- Job: carries a mower wheel's shaft bearings and bolts a 42 mm gear motor to the chassis. 20,000 a year.
- Datum: mounting face, z = 0, positive toward the motor.
- Chassis: pilot 25 × 2 in front of z = 0; four M5 screws on a 35 circle, entering 8.
- Needle bearing 22 × 14, from z = -1.8 to 12.2; ball bearing 28 × 7, from 14.7 to 21.7. Shaft 16 between them.
- A 28 tube behind the ball bearing holds its outer ring.
- Next housing ring: 42 outside, face at z = 27, recess 39 × 4.
- Four M3 × 60 cap screws on a 33 circle, midway between the M5s; their thread lies between z = 69.2 and 74.
- Two 3 × 50 dowels on a 34 circle, 22.5° from a cap screw, ending before z = 74.
- Loads: 2,020 N on the needles, 1,720 N on the balls, 22.5 N m.
- Wet grass outside; the drive should stay light.

Both bearing seats must share one axis, so the flange is turned and the seats and rear spigot are cut in one chucking. 6061-T6 keeps it light and stands wet grass.

The seats are 21.97 and 27.99, for press fits. A rib from z = 12.2 to 14.7 stops both bearings. Behind the ball bearing the bore opens to 28.1 for the tube. The spigot is 38.96 × 3.8, so the housing faces close before it bottoms.

The screw heads sit in 7.8 counterbores 13.3 deep. That puts the screw tips at z = 73.3, with 4.1 in the thread. The counterbores must end before z = 14.7, because deeper they would break into the ball bearing's seat. They leave only 0.6 of wall outside, the thinnest place.

The M5 threads are 10 deep. The dowels seat at z = 23.5 in their holes, so they stop at 73.5.

CAD program (OpenSCAD, mm):

```openscad
// Output flange.

$fn = 96;
eps = 0.01;

BODY_D = 42;
EDGE = 0.3;
LIGHT_PRESS = 0.01;
BEARING_PRESS = 0.01;
CUP_PRESS = 0.03;
FLANGE_L = 27;
PILOT_D = 25;
PILOT_H = 2;
MOUNT_PCD = 35;
MOUNT_THREAD = 5;
MOUNT_SINK_D = 5.4;
MOUNT_ANGLE = 45;
MOUNT_DEPTH = 10;
MOUNT_DRILL_D = 4.2;
MOUNT_DRILL_DEPTH = 12.5;
TIE_PCD = 33;
TIE_BORE_D = 7.8;
TIE_BORE_DEPTH = 13.3;
TIE_HOLE_D = 3.2;
NEEDLE_D = 22;
NEEDLE_AT = -1.8;
NEEDLE_W = 14;
BALL_D = 28;
BALL_W = 7;
BALL_AT = 14.7;
// the rib that both bearings stop on, set back from the ball bearing's seal
ABUTMENT_D = 19;
SHOULDER_D = 25;
SPACER_PLAY = 0.1;
CLIP_AT = BALL_AT + BALL_W;
SPIGOT_D = 39;
SPIGOT_PLAY = 0.04;
OUTPUT_SPIGOT_H = 3.8;
DOWEL_D = 3;
DOWEL_PCD = 34;
DOWEL_ANGLE = 22.5;
DOWEL_AT = 23.5;

end = FLANGE_L + OUTPUT_SPIGOT_H;

// Revolves a half section of (diameter, z) points about Z.
module turned(points) {
    rotate_extrude()
        polygon([for (p = points) [p[0] / 2, p[1]]]);
}

function drill_point(d) = d / 2 / tan(59);

// A drilled hole from z = 0 up, with the drill's point.
module blind_hole(d, depth) {
    turned([[0, -eps], [d, -eps], [d, depth], [0, depth + drill_point(d)]]);
}

// The full diameter's depth at which a pin that goes in so far seats on the drill's cone.
function pin_hole_depth(d, reach) = reach - drill_point(d / 5);

module polar(pcd, count, start = 0) {
    for (i = [0 : count - 1])
        rotate([0, 0, start + i * 360 / count])
            translate([pcd / 2, 0, 0])
                children();
}

function output_flange_outside() =
    let (spigot = SPIGOT_D - SPIGOT_PLAY)
    [
        [PILOT_D - 2 * EDGE, -PILOT_H],
        [PILOT_D, EDGE - PILOT_H],
        [PILOT_D, 0],
        [BODY_D - 0.4, 0],
        [BODY_D, 0.2],
        [BODY_D, FLANGE_L - 0.2],
        [BODY_D - 0.4, FLANGE_L],
        [spigot, FLANGE_L],
        [spigot, end - EDGE],
        [spigot - 2 * EDGE, end]
    ];

function output_flange_inside() =
    let (
        room = BALL_D + SPACER_PLAY,
        ball = BALL_D - BEARING_PRESS,
        cup = NEEDLE_D - CUP_PRESS
    )
    [
        [room + 0.4, end],
        [room, end - 0.2],
        [room, CLIP_AT],
        [ball, CLIP_AT - EDGE],
        [ball, BALL_AT],
        [SHOULDER_D, BALL_AT],
        [SHOULDER_D, BALL_AT - EDGE],
        [ABUTMENT_D, BALL_AT - EDGE],
        [ABUTMENT_D, NEEDLE_AT + NEEDLE_W],
        [cup, NEEDLE_AT + NEEDLE_W],
        [cup, EDGE - PILOT_H],
        [NEEDLE_D + 2 * EDGE, -PILOT_H]
    ];

difference() {
    turned(concat(output_flange_outside(), output_flange_inside()), $fn = 192);

    polar(TIE_PCD, 4) {
        translate([0, 0, -eps])
            cylinder(d = TIE_BORE_D, h = TIE_BORE_DEPTH + eps);
        translate([0, 0, -eps])
            cylinder(d = TIE_HOLE_D, h = end + 2 * eps);
    }

    // M5 for the chassis
    polar(MOUNT_PCD, 4, MOUNT_ANGLE) {
        blind_hole(MOUNT_DRILL_D, MOUNT_DRILL_DEPTH);
        translate([0, 0, -eps])
            cylinder(d = MOUNT_THREAD, h = MOUNT_DEPTH + eps);
        translate([0, 0, -eps])
            cylinder(r1 = MOUNT_SINK_D / 2 + eps, r2 = 0, h = MOUNT_SINK_D / 2 + eps);
    }

    translate([0, 0, end])
        polar(DOWEL_PCD, 2, DOWEL_ANGLE)
            rotate([180, 0, 0])
                blind_hole(DOWEL_D - LIGHT_PRESS, pin_hole_depth(DOWEL_D, end - DOWEL_AT));
}
```
